A switch, 320 mm wide and up to 2.5 kg, hangs in a 19 inch rack by its front only; this part joins one side of it to the rack. Take the middle of the case's front side edge as datum, x outward, y rearward, z up. The case's side wall has M4 threads at y 9.5 and 34.5, z ±12.5. The rack's holes lie at x 72.55, z ±15.875; its rail begins at x 65, and the part must end at x 81.3 and keep within 1U, 44.45 mm.

Each side carries 12 N, acting about 90 mm behind the front, and at worst a forward pull of 115 N when somebody tugs at a locked power supply. Both sides together need 10,000 a year.

Bent mild steel, DC01, 2 mm thick, does this job in one progressive die. It is tumbled and powder coated all over. The shape is symmetrical about its middle height, so one piece turned over fits the other side.

The leg runs 44 mm back along the case and takes four countersunk M4 screws with small heads, 6.4 mm across; standard heads, 8.4 mm across, would stand about 1 mm proud. The face is 43.6 mm high with two slots of 11.5 x 6.6 mm, which forgive rack tolerances. Notches 4.5 mm deep narrow it between case and rail.

The hanging weight twists the narrowed face: 3 x 1,100 / (34.6 x 2²) = 24 MPa. Two ribs, raised 1.5 mm rearward, about double its bending stiffness and stop short of the rail. They hardly add strength. Under the 115 N pull, with the rack screws acting as a hinge, the face beside the bend sees 115 x 68.5 / 29 = 270 MPa. That may bend it for good, so this case must be tested.

CAD program (FreeCAD, mm):

```python
"""Ear. The right ear, about the middle of the case's front edge; turned over, it is the left one."""

import math

import FreeCAD as App
import Part
from FreeCAD import Vector

W = 320
H = 44
M4_SINK = (6.4, 4.3, 90)
RACK_W, RACK_HOLES, RACK_PITCH = 482.6, 465.1, 31.75
EAR_T, EAR_H, EAR_LEG, EAR_REACH = 2, 43.6, 44, (RACK_W - W) / 2
EAR_WAIST, EAR_NOTCH, EAR_SLOT = (10.5, 57.5), 4.5, (11.5, 6.6)
EAR_RIB, EAR_RIB_X, EAR_RIB_PITCH = (46.5, 3.5, 1.5), 33, 19
EAR_SCREWS = [(y, H / 2 + s * 12.5) for y in (9.5, 34.5) for s in (-1, 1)]

X, Y, Z = Vector(1, 0, 0), Vector(0, 1, 0), Vector(0, 0, 1)


def polygon(points):
    """Flat face with straight sides."""
    return Part.Face(Part.makePolygon(points + points[:1]))


def outline(curves):
    """Flat face within a closed chain of curves."""
    return Part.Face(Part.Wire([c.toShape() for c in curves]))


def folded(t, r, leg, reach):
    """Section of a folded sheet, with inner bend radius r."""
    c = r + t
    outer = c - (r + t) * math.sqrt(0.5)
    inner = c - r * math.sqrt(0.5)
    return outline([
        Part.LineSegment(Vector(0, leg, 0), Vector(0, c, 0)),
        Part.Arc(Vector(0, c, 0), Vector(outer, outer, 0), Vector(c, 0, 0)),
        Part.LineSegment(Vector(c, 0, 0), Vector(reach, 0, 0)),
        Part.LineSegment(Vector(reach, 0, 0), Vector(reach, t, 0)),
        Part.LineSegment(Vector(reach, t, 0), Vector(c, t, 0)),
        Part.Arc(Vector(c, t, 0), Vector(inner, inner, 0), Vector(t, c, 0)),
        Part.LineSegment(Vector(t, c, 0), Vector(t, leg, 0)),
        Part.LineSegment(Vector(t, leg, 0), Vector(0, leg, 0)),
    ])


def slot(x, z, length, width):
    """Face of a slot along X, in the plane y = 0."""
    r, d = width / 2, (length - width) / 2
    a, b = Vector(x - d, 0, z - r), Vector(x + d, 0, z - r)
    c, e = Vector(x + d, 0, z + r), Vector(x - d, 0, z + r)
    return outline([
        Part.LineSegment(a, b),
        Part.Arc(b, Vector(x + d + r, 0, z), c),
        Part.LineSegment(c, e),
        Part.Arc(e, Vector(x - d - r, 0, z), a),
    ])


def rib(length, width, h):
    """Rib along X with round ends and walls at 45 degrees, standing on y = 0."""
    r, d = width / 2, (length - width) / 2
    bar = polygon([
        Vector(-d, 0, -r - h),
        Vector(-d, 0, r + h),
        Vector(-d, h, r),
        Vector(-d, h, -r),
    ]).extrude(X * (2 * d))
    half = polygon([
        Vector(0, 0, 0),
        Vector(0, 0, r + h),
        Vector(0, h, r),
        Vector(0, h, 0),
    ])
    end = half.revolve(Vector(0, 0, 0), Y, 180)
    right = end.translated(Vector(d, 0, 0))
    left = end.rotated(Vector(0, 0, 0), Y, 180).translated(Vector(-d, 0, 0))
    return bar.fuse([right, left]).removeSplitter()


def emboss(body, t, x, pitch, length, width, h):
    """Ribs with walls at 45 degrees, raised from the face of the sheet."""
    bump = rib(length, width, h)
    bumps = [bump.translated(Vector(x, 0, s * pitch / 2)) for s in (-1, 1)]
    return body.fuse([b.translated(Vector(0, t, 0)) for b in bumps]).cut(bumps)


def edges_along(shape, axis):
    """Straight edges parallel to the axis."""
    return [
        e for e in shape.Edges
        if isinstance(e.Curve, Part.Line) and abs(e.Curve.Direction.dot(axis)) > 0.999
    ]


top, (near, far) = EAR_H / 2, EAR_WAIST

notch = polygon([
    Vector(near, 0, top),
    Vector(far, 0, top),
    Vector(far - EAR_NOTCH, 0, top - EAR_NOTCH),
    Vector(near + EAR_NOTCH, 0, top - EAR_NOTCH),
]).extrude(Y * EAR_T)
slots = [
    slot((RACK_HOLES - W) / 2, s * RACK_PITCH / 2, *EAR_SLOT).extrude(Y * EAR_T)
    for s in (-1, 1)
]

ear = folded(EAR_T, EAR_T, EAR_LEG, EAR_REACH)
ear = ear.translated(Vector(0, 0, -top)).extrude(Z * EAR_H)
ear = ear.cut(notch).cut(notch.mirror(Vector(0, 0, 0), Z))
ear = ear.makeFillet(2, [e for e in edges_along(ear, Y) if e.CenterOfMass.x > near - 1])
ear = ear.makeFillet(2, [e for e in edges_along(ear, X) if e.CenterOfMass.y > EAR_LEG - 1])
ear = ear.cut(slots)
ear = emboss(ear, EAR_T, EAR_RIB_X, EAR_RIB_PITCH, *EAR_RIB)

sink, hole, angle = M4_SINK
depth = sink / 2 / math.tan(math.radians(angle / 2))
for y, z in EAR_SCREWS:
    shank = Part.makeCylinder(hole / 2, EAR_T, Vector(0, y, z - H / 2), X)
    head = Part.makeCone(0, sink / 2, depth, Vector(EAR_T - depth, y, z - H / 2), X)
    ear = ear.cut(shank.fuse(head))

result = ear.removeSplitter()
Part.show(result)
```
